Please design the long frame member of a linear module, 694 mm between two end housings 65 mm wide. Datum: x from mid-length, y from the centreline, z up from the mounting face.

- Machine frame: M5 at x = 0, ±100, ±200, ±300, y = ±27; 5 mm dowels at x = ±250, y = 27.
- Guide rail, 15 wide: underside at z = 7, 17 M3 screws at 40 pitch; it needs a straight side reference.
- Housings: M4 at y = ±27, z = 5 and 19; 3 mm dowels at y = ±26, z = 26.5.
- Side covers: outside y = ±29.5 above z = 22; M3 at x = 0, ±160, ±320, z = 27.
- Sensor rail, −y side: M3 at x = 0, ±322, z = 17.5; wire sleeve 16 x 6 at x = −336, z = 11.5.
- The carriage sweeps y = ±18 above z = 11.

A belt pulls the housings together with 300 N at z = 39. Indoors, dusty. 1,000 a year.

Everything bolts to one constant section, and 1,000 lengths a year pay for a die, so the base is extruded in 6063-T6 and sawn. An extrusion isn't straight enough for a guide, so underside, guide seat and ends are milled.

The section is a trough. Its side walls are 10 mm thick, which leaves metal round the M5 threads from below and the M4 threads in the ends. Above z = 22 they step in to 7 mm, so that the side covers lie flush, and they stop at z = 31. The floor is 4 mm thick and rises to a pad at z = 7, which gives the guide's M3 screws 7 mm of thread. A shoulder 2 mm high at y = 7.5 sets the rail straight.

Between the walls there are 45 mm, so the carriage has 4.5 mm on each side. The wire slot passes between the end screws at z = 5 and z = 19. Anodising protects the surface, with the fits masked.

The model, in build123d:

```python
"""Base."""

import math
from build123d import *

WIDTH = 65
DRIVE_L = 78
BODY_L = 694
BODY_X = DRIVE_L + BODY_L / 2
PITCH = {3: 0.5, 4: 0.7, 5: 0.8}  # ISO metric coarse
FLOOR_T, WALL_Y, WALL_TOP, SEAM_Z = 4, 22.5, 31, 22
GUIDE_Z, GUIDE_PAD_Y, SHOULDER_H = 7, 10, 2
SKIRT_T = 3
SIDE_SCREW_XS, SIDE_SCREW_Z = [160 * k for k in range(-2, 3)], 27
FOOT_Y, FOOT_XS, FOOT_DEEP = 27, [100 * k for k in range(-3, 4)], 10  # M5 from the machine's frame
FOOT_DOWELS, FOOT_DOWEL_D, FOOT_DOWEL_DEEP = [(-250, FOOT_Y), (250, FOOT_Y)], 5, 8
TIES = [(y, z) for y in (-27, 27) for z in (5, 19)]  # M4 from each housing into the base
TIE_DEEP = 10.5
DOWELS = [(-26, 26.5), (26, 26.5)]
DOWEL_D = 3
DOWEL_IN = 7
WIRE_X, WIRE_Z, WIRE_SLOT_L, WIRE_SLOT_H = 89, 11.5, 16, 6  # the sensor wires' way into the base, which passes their plugs
GUIDE_W = 15
GUIDE_XS = [40 * k for k in range(-8, 9)]
RAIL_SCREW_XS = (25 - BODY_L / 2, 0, BODY_L / 2 - 25)
RAIL_SCREW_Z = 17.5
DOWN = (0, 0, -1)


def facing(way, *points):
    """A place at each point, with its z axis along way."""
    return [Plane(point, z_dir=way).location for point in points]


def turned(*outline):
    """A solid of revolution about z through (radius, z) corners."""
    with BuildPart(mode=Mode.PRIVATE) as body:
        with BuildSketch(Plane.XZ):
            Polygon(*outline, align=None)
        revolve(axis=Axis.Z)
    return body.part


def tap_drill_depth(d, depth):
    return depth + 2 * PITCH[d]


def tapped_hole(d, depth):
    """A blind metric thread below z = 0, with its deeper tapping hole."""
    core, floor = (d - PITCH[d]) / 2, -tap_drill_depth(d, depth)
    return turned((0, 0), (d / 2, 0), (d / 2, -depth), (core, -depth), (core, floor), (0, floor - 0.6 * core))


def reamed_hole(d, depth):
    """A blind reamed hole below z = 0, with a lead-in and the drill's point."""
    core = d / 2 - 0.1
    return turned((0, 0), (d / 2 + 0.3, 0), (d / 2, -0.3), (d / 2, -depth), (core, -depth), (core, -depth - 1), (0, -depth - 1 - 0.6 * core))


def cut(feature, places):
    """Subtracts a feature at each place from the part that is being built."""
    add([place * feature for place in places], mode=Mode.SUBTRACT)


def corners(sketch, *points):
    """The sketch's vertices at these points."""
    return [v for v in sketch.vertices() if any(math.dist((v.X, v.Y), p) < 0.01 for p in points)]


def base_section(stock=0):
    """Across y and z; stock stands on the underside and on the guide's seat and shoulder."""
    out, step, seat, shoulder = WIDTH / 2, WIDTH / 2 - SKIRT_T, GUIDE_Z + stock, GUIDE_W / 2 - stock
    wall = [(out, -stock), (out, SEAM_Z), (step, SEAM_Z), (step, WALL_TOP), (WALL_Y, WALL_TOP), (WALL_Y, FLOOR_T), (GUIDE_PAD_Y, FLOOR_T)]
    pad = [(GUIDE_PAD_Y, GUIDE_Z + SHOULDER_H), (shoulder, GUIDE_Z + SHOULDER_H), (shoulder, seat), (-GUIDE_PAD_Y, seat)]
    with BuildSketch(mode=Mode.PRIVATE) as section:
        Polygon(*wall, *pad, *[(-y, z) for y, z in wall[::-1]], align=None)
        fillet(corners(section, (WALL_Y, FLOOR_T), (-WALL_Y, FLOOR_T)), 2)
        fillet(corners(section, *[(s * y, z) for s in (-1, 1) for y, z in (wall[3], wall[4], wall[6])]), 0.5)
    return section.sketch


section = base_section()
with BuildPart() as base:
    extrude(Plane.YZ * section, amount=BODY_L / 2, both=True)
    with Locations(*[(x, 0, GUIDE_Z) for x in GUIDE_XS]):
        Hole(3 / 2)
    cut(tapped_hole(5, FOOT_DEEP), facing(DOWN, *[(x, y, 0) for x in FOOT_XS for y in (-FOOT_Y, FOOT_Y)]))
    cut(reamed_hole(FOOT_DOWEL_D, FOOT_DOWEL_DEEP), facing(DOWN, *[(x, y, 0) for x, y in FOOT_DOWELS]))
    for end in (-1, 1):
        cut(tapped_hole(4, TIE_DEEP), facing((end, 0, 0), *[(end * BODY_L / 2, y, z) for y, z in TIES]))
        with Locations(*facing((end, 0, 0), *[(end * BODY_L / 2, y, z) for y, z in DOWELS])):
            CounterSinkHole(DOWEL_D / 2, DOWEL_D / 2 + 0.3, DOWEL_IN, 90)
    with BuildSketch(Plane.XZ):  # threads for the side covers, through both walls
        with Locations(*[(x, SIDE_SCREW_Z) for x in SIDE_SCREW_XS]):
            Circle(3 / 2)
    extrude(amount=WIDTH / 2, both=True, mode=Mode.SUBTRACT)
    with BuildSketch(Plane.XZ.offset(WALL_Y)):  # threads for the sensor rail
        with Locations(*[(x, RAIL_SCREW_Z) for x in RAIL_SCREW_XS]):
            Circle(3 / 2)
    extrude(amount=WIDTH / 2 - WALL_Y, mode=Mode.SUBTRACT)
    with BuildSketch(Plane.XZ.offset(WALL_Y)):
        with Locations((WIRE_X - BODY_X, WIRE_Z)):
            SlotOverall(WIRE_SLOT_L, WIRE_SLOT_H)
    extrude(amount=WIDTH / 2 - WALL_Y, mode=Mode.SUBTRACT)

result = base.part
```
